A ball screw pushes a piston in and out of an electric leg and tries to turn it. This part stops it turning, and is the piston's lower guide. Datum: the screw's axis and the upper face of the carrier's flange.

- Four ground steel rods, 10 mm, run along the leg, 32 mm either side of the axis both ways.
- The carrier has a spigot of 56.5 mm and a 76 mm flange with two M4 threads, 34 mm from the axis on opposite sides.
- A soft buffer ring, 55 to 72 mm across, rests on this part, whose top is 16 mm above the flange. It presses with up to 3,250 N at the end of the stroke.
- Torque up to 4.6 N m either way; speed up to 400 mm/s, without added oil.
- The tube round it is 84 mm square inside. Air must pass as the piston moves.
- The leg warms by up to 40 K. 720 a year.

Sliding dry on ground steel suits acetal, milled from plate. The load is light: 4.6 N m over four rods, 45.25 mm from the axis, is 25 N each.

Acetal grows when warm: about 45 × 0.00011 × 40 = 0.2 mm at the rods. Closed holes would bind, so the rods run in four radial slots, open outward. Their 10.1 mm width controls the turning; their inner ends stay 1 mm clear of a centred fit, which leaves room to grow. Slots and bore are finished in one holding. The 56.6 mm bore centres the shoe on the spigot.

The outline is 76 x 80 mm with its corners cut to a 98 mm circle. It stands 2 to 4 mm clear of the tube for the air, yet reaches past the rods' centres. The two M4 heads lie in counterbores 5 mm deep, below the top, so the buffer rests on a flat face. There it presses with about 2 MPa.

The part in CadQuery (millimetres):

```python
"""Guide shoe. Four radial slots run on the guide rods, so that it may swell with heat; it stands clear of the housing, and the air passes round it."""

import math
import cadquery as cq

CLEAR = {3: 3.4, 4: 4.5, 5: 5.5, 6: 6.6, 8: 9, 10: 11}
SPIGOT_D = 56.5
SHOE_PLAY = 0.1
GUIDE, GUIDE_D, T_GUIDE, GUIDE_SLOT, GUIDE_PCD, GUIDE_CBORE = (76, 80), 98, 16, 10.1, 68, (8, 5)
ROD_D = 10
ROD_AT = 32
GUIDE_SLOT_END = math.hypot(ROD_AT, ROD_AT) - 1


def polar(r, angle):
    return r * math.cos(math.radians(angle)), r * math.sin(math.radians(angle))


GUIDE_SCREWS = [polar(GUIDE_PCD / 2, a) for a in (90, 270)]

shoe = (
    cq.Workplane("XY")
    .circle(GUIDE_D / 2)
    .extrude(T_GUIDE)
    .intersect(cq.Workplane("XY").rect(*GUIDE).extrude(T_GUIDE))
)

slots = (
    cq.Workplane("XY")
    .polarArray(GUIDE_SLOT_END + ROD_D, 45, 360, 4)
    .slot2D(2 * ROD_D + GUIDE_SLOT, GUIDE_SLOT)
    .extrude(T_GUIDE)
)

shoe = (
    shoe.cut(slots)
    .cut(cq.Workplane("XY").circle((SPIGOT_D + SHOE_PLAY) / 2).extrude(T_GUIDE))
    .faces(">Z")
    .workplane(origin=(0, 0, T_GUIDE))
    .pushPoints(GUIDE_SCREWS)
    .cboreHole(CLEAR[4], *GUIDE_CBORE)
)

result = shoe
```
